- Stiffens the free end edge of a wheeled carrier's deck.
- The deck is 3 mm sheet, 896 mm wide, with a lip folded down along each side. The lips are 890 mm apart inside and reach 25 mm below the sheet's underside. The bends have 4 mm inside radius.
- The nearest cross support under the deck is 184 mm in from the end edge.
- Nothing may hang noticeably below the lips.
- Load: a fitter standing at the middle of the edge, 1 kN.
- Rain and mud. The whole deck is dipped in molten zinc after assembly, so no closed hollows.
- 40 a year.

The edge needs depth, but only 25 mm is available under the sheet. A 38.1 × 25.4 × 3 mm hollow section laid flat fills that depth and ends level with the lips to within half a millimetre.

Taken as a beam on its own, it sees 1 kN × 0.87 m / 4 = 218 N m. Over 2,290 mm³ that is 95 MPa, so S235 is enough.

It is sawn square to 871 mm and needs no other work. That leaves 9.5 mm at each end: the tube stays clear of the 4 mm bends, and zinc runs in and out of its open ends without vent holes.

The model, in CadQuery:

```python
"""Deck end."""

import cadquery as cq

T3 = 3.04
T10 = 9.53
DECK_W = 896
BOLSTER_L = DECK_W - 2 * (T3 + T10)
DECK_END = (38.1, 25.4, 3)


def box_section(length, w, h, wall):
    """A hollow section with corners of twice its wall."""
    r = 2 * wall
    bore = (
        cq.Workplane("XY")
        .box(length, w - 2 * wall, h - 2 * wall)
        .edges("|X")
        .fillet(r - wall)
    )
    return cq.Workplane("XY").box(length, w, h).edges("|X").fillet(r).cut(bore)


tube = box_section(BOLSTER_L, *DECK_END)

result = tube
```
